A basin faucet hangs on two threaded tubes that also bring in its water. Design the tube. Distances run down from the face of the brass body that it butts against.

- The body offers a socket 17 mm across and 8 mm deep above that face.
- The basin's top lies 4.8 mm above the face; the deck is 0.8 to 25 mm thick, with holes from 25 mm.
- Below the deck come a 1.5 mm washer and a 13 mm high locknut, whose thread starts 6 mm into it.
- A 1/2-14 NPSM hose (20.7 mm across, 1.814 mm pitch) needs at least 10 mm of thread beyond the nut, and seals in a coned inlet.
- A fitter's wrench puts 30 N m on it, and the joint to the body must never turn.
- It must hold 34.5 bar; water reaches 71 °C.
- 120,000 a year.

With the thickest deck, washer, nut and hose need 25 + 1.5 + 13 + 10 - 4.8 = 44.7 mm below the face, so the shank is 46 mm long. With the thinnest, the nut's thread begins 3.5 mm down, so the shank is threaded to within 2 mm of its shoulder.

It is turned from hollow brass bar and silver brazed, since a screwed joint could turn with the hose. The spigot is 16.85 mm across and 7.5 mm long, leaving a 0.075 mm gap for the braze.

The bore is 14.5 mm for the first 41 mm from the inlet, then 12 mm. Carried through at 14.5 mm, it would leave the spigot only 1.2 mm of wall; now it has 2.4 mm. At 30 N m the spigot sees 30,000 × 8.4 / 5,880 = 43 MPa. A 60° cone, 16 mm wide at the mouth, receives the hose's seal.

The model, in OpenSCAD:

```openscad
// Shank.

$fn = 96;

PIPE = [20.7, 1.814];  // 1/2-14 NPSM (0.810 to 0.820 in), for faucet supply hoses
INLET_BORE = 17;
LEAD_IN = 0.5;
SHANK_L = 46;
SHANK_BORE = 14.5;
SHANK_BORE_L = 41;
INLET_D = 16;
// a brazing gap, and a lap of three walls
SPIGOT_D = INLET_BORE - 0.15;
SPIGOT_BORE = 12;
SPIGOT_L = 7.5;

pipe = PIPE[0] / 2;
spigot = SPIGOT_D / 2;
eps = 0.01;

module shank() {
    rotate_extrude()
        polygon([
            [0, SPIGOT_L],
            [spigot - LEAD_IN, SPIGOT_L],
            [spigot, SPIGOT_L - LEAD_IN],
            [spigot, 0],
            [pipe, 0],
            [pipe, 1.4 - SHANK_L],
            [pipe - 1.4, -SHANK_L],
            [0, -SHANK_L],
        ]);
}

// The blind bore, with its 60 degree countersink and drill tip
module shank_bore() {
    r = SHANK_BORE / 2;
    csk = INLET_D / 2;

    translate([0, 0, -SHANK_L])
        rotate_extrude()
            polygon([
                [0, -eps],
                [csk + eps * tan(30), -eps],
                [r, (csk - r) / tan(30)],
                [r, SHANK_BORE_L],
                [0, SHANK_BORE_L + r * tan(20)],
            ]);
}

difference() {
    shank();
    shank_bore();
    translate([0, 0, -SHANK_L])
        cylinder(d = SPIGOT_BORE, h = SHANK_L + SPIGOT_L + eps);
}
```
